Behind the piston of a pneumatic cylinder, one part must do two jobs: pass the retaining nut's force to the piston, and plug a seal to trap air for braking. Measure backwards from the piston's rear face.

1. The rod is 13.97 mm up to 21.5 mm, then M12. It ends at 42 mm.
2. An M12 nut, 10.8 mm high and 18 mm across flats, must engage fully. Its force is 14.6 kN cold and up to 24.7 kN hot.
3. The braking seal suits a 28 mm shaft, and its free lip is 26.8 mm.
4. With the piston home, the lip sits at 4.5 mm. Sealing has to start 22 mm earlier in the stroke.
5. The bore around the part is 29.5 mm.
6. Entry speed is up to 1 m/s; ambient is -20 to +80 °C.
7. 20,000 a year are needed.

Both jobs fit a single turned spacer in aluminium 6061-T6, anodised to give the seal a hard surface.

Full diameter of 28 mm lasts for 4.5 + 22 = 26.5 mm. A further 3 mm tapers to 26 mm, so the tip enters the free lip without catching it. At 29.5 mm long, the spacer puts the nut's far side at 40.3 mm, and the rod still stands 1.7 mm out of it.

Inside, a 14 mm bore, 23.5 mm deep, centres the spacer on the rod. It ends 2 mm beyond the rod's step, so the nut clamps the piston and never bottoms on the rod. The last 6 mm narrows to 12.4 mm, to give the nut a broad seat.

That seat is the most heavily loaded place. The nut bears on about 111 mm², which gives 223 MPa at 24.7 kN, against a yield of about 276 MPa. A nut with the smallest bearing face in ISO 4032, 16.6 mm across, would raise this to about 295 MPa, so the seat must be tested hot.

CAD program (FreeCAD, mm):

```python
"""Rear cushion boss. A spacer on the rod's stub; the piston nut bears on its tip."""

import FreeCAD as App
import Part
from FreeCAD import Vector

EDGE = 0.3  # broken edges
LEAD = 0.5  # lead-in of seats and shaft ends
CAP_L = 34.5
SPIGOT_L = 8
INNER_FACE = CAP_L + SPIGOT_L
BUFFER_PROUD = 1.5
LANDING = INNER_FACE + BUFFER_PROUD
PISTON_BORE = 14
CUSHION_L = 22
CUSHION_D, CUSHION_TIP_D, CUSHION_TAPER = 28, 26, 3
CUSHION_LIP_Z = 39.5
BOSS_L = LANDING - CUSHION_LIP_Z + CUSHION_L + CUSHION_TAPER
BOSS_FLANGE = 6
REAR_FLANGE_BORE = 12.4


def half_section(points):
    """The outline (radius, z) of a round piece, to be revolved about Z."""
    outline = [Vector(r, 0, z) for r, z in points]
    return Part.Face(Part.makePolygon(outline + outline[:1]))


BOSS_OUTSIDE = [(CUSHION_D / 2 - EDGE, 0), (CUSHION_D / 2, EDGE), (CUSHION_D / 2, BOSS_L - CUSHION_TAPER), (CUSHION_TIP_D / 2, BOSS_L)]
BOSS_INSIDE = [
    (REAR_FLANGE_BORE / 2, BOSS_L),
    (REAR_FLANGE_BORE / 2, BOSS_L - BOSS_FLANGE),
    (PISTON_BORE / 2, BOSS_L - BOSS_FLANGE),
    (PISTON_BORE / 2, LEAD),
    (PISTON_BORE / 2 + LEAD, 0),
]

boss = half_section(BOSS_OUTSIDE + BOSS_INSIDE).revolve(Vector(0, 0, 0), Vector(0, 0, 1), 360)

result = boss
Part.show(result)
```
